On a milling spindle that runs at 15,000 rpm, this part holds the inner rings of the front bearings against the shaft's shoulder and keeps them preloaded. The shaft is 100.02 mm thick for 24 mm behind the rings, then 90.08 mm. The rotor's end face stands 54 mm behind the rings, flat between 94 and 127 mm diameter. The housing leaves a 136 mm bore. Each tool release pushes 20 kN through the part towards the bearings. Twelve are needed a year.

A nut would need a thread and could upset the balance at 15,000 rpm, so I use a plain shrunk ring of C45, turned and ground.

The bore is 99.96 mm, 0.06 mm under the shaft. Heating the ring by 100 K opens it by 0.115 mm, enough to slide it home. As it cools, the 24 mm on the shaft's seat shorten by up to 0.03 mm, which would leave the bearings loose, so a press must push the ring against them with 20 kN until it is cold. Its grip over 24 mm is about 12 kN (an estimate, to be tested), which is less than the 20 kN of a tool release. The ring therefore runs on past the shaft's step, 54 mm in all, until the rotor backs it up. The rotor is shrunk on too and could draw back from the ring as it cools, so it must be pressed against the ring and cooled from that end first.

The outside is 116 mm. That gives an 8 mm wall, a full face on the rotor, and 10 mm to the housing. In compression 20 kN over 2,720 mm² is 7 MPa. Edges are broken by 0.5 mm, and the ring has no holes or slots to unbalance it.

CAD program (OpenSCAD, mm):

```openscad
// Bearing sleeve.
// Shrunk on behind the front bearings, to preload them; the rotor backs it up against the tool's release.
// z runs from the bearings toward the rotor, and is zero at the head's tilt axis; the bearings' rings end at z = -329.

$fn = 96;

nose_seat = -377;
front_bearing = [100, 150, 24];
sleeve_bore = front_bearing[0] - 0.04;
rotor_low = -275;

front_shoulder = nose_seat + 2 * front_bearing[2];

// Revolves a section of (diameter, z) points about z.
module turn(points) {
    rotate_extrude()
        polygon([for (p = points) [p[0] / 2, p[1]]]);
}

// A plain ring with broken edges.
module collar(bore, d, z0, z1, edge = 0.5) {
    turn([
        [bore + 2 * edge, z0],
        [d - 2 * edge, z0],
        [d, z0 + edge],
        [d, z1 - edge],
        [d - 2 * edge, z1],
        [bore + 2 * edge, z1],
        [bore, z1 - edge],
        [bore, z0 + edge]
    ]);
}

module bearing_sleeve() {
    collar(sleeve_bore, 116, front_shoulder, rotor_low);
}

bearing_sleeve();
```
